We need a rod that carries a finger's push from a button cap, through the sealed wall of a motor starter, to the switch behind. Start and stop each use one: 40,000 a year.

Depths are from the cover's outer face, at rest.

- Cap, in polycarbonate: its socket, 3.46 mm across, opens at 3 mm depth and is at least 4.5 mm long. The cap is wider than the bezel's bore.
- Bezel: a 4.8 mm bore, ending at 19 mm depth in a collar 8.3 mm across. The rod must stop the cap here against a return spring of about 5 N.
- Seal: a silicone lip with a 3.9 mm bore, between 10.5 and 12.1 mm depth. It must stay tight over the whole stroke.
- Switches: their plungers begin at 24 mm depth. The start switch's body begins at 28 mm, with a 7.2 mm well around the plunger.

The stroke is 5.5 mm: 1.5 mm free, then 4 mm of work. The push is 25 N at most.

Neither the cap nor a stop flange passes the bezel's 4.8 mm bore, so the rod is a separate piece that enters from behind and is solvent-cemented into the cap. It is injection moulded in polycarbonate like the cap, because the cement needs that.

The stem is 4.4 mm thick and tapers by 0.5° for the mould. At full stroke it still measures about 4.16 mm where the 3.9 mm lip grips. It is moulded on end, so no parting line runs along the sealing surface.

A 10 mm flange, 2 mm thick, meets the bezel's collar and stops the cap outward. Beyond it a tip projects 1.5 mm and ends at 22.5 mm depth, which gives the free travel. The tip also keeps the flange 1.5 mm off the start switch's body when pressed.

At the cap a 3.4 mm spigot enters the socket by 4 mm, and the shoulder below it takes the push: 25 / 3.9 mm² = 6.4 MPa.

The part in FreeCAD (millimetres):

```python
"""Push rod."""

import math

import FreeCAD as App
import Part
from FreeCAD import Vector

DRAFT = 0.5
CUP_END = -19
ROD_END = -22.5
ROD_D, ROD_FLANGE, SPIGOT_D, SOCKET_Z, SPRING_SEAT = 4.4, 10, 3.4, -3, 1.5


def boss(size, z0, z1, draft=DRAFT):
    """A drafted extrusion that narrows from z0 to z1. size: a diameter."""
    height = z1 - z0
    end_radius = size / 2 - height * math.tan(math.radians(draft))
    return Part.makeCone(size / 2, end_radius, height, Vector(0, 0, z0))


def slab(size, z0, z1):
    return Part.makeCylinder(size / 2, z1 - z0, Vector(0, 0, z0))


p = slab(ROD_FLANGE, CUP_END - 2, CUP_END).multiFuse([
    slab(ROD_D, ROD_END, CUP_END - 2),
    boss(ROD_D, CUP_END, SOCKET_Z),
    boss(SPIGOT_D, SOCKET_Z, SPRING_SEAT - 0.5),
])

result = p.removeSplitter()
Part.show(result)
```
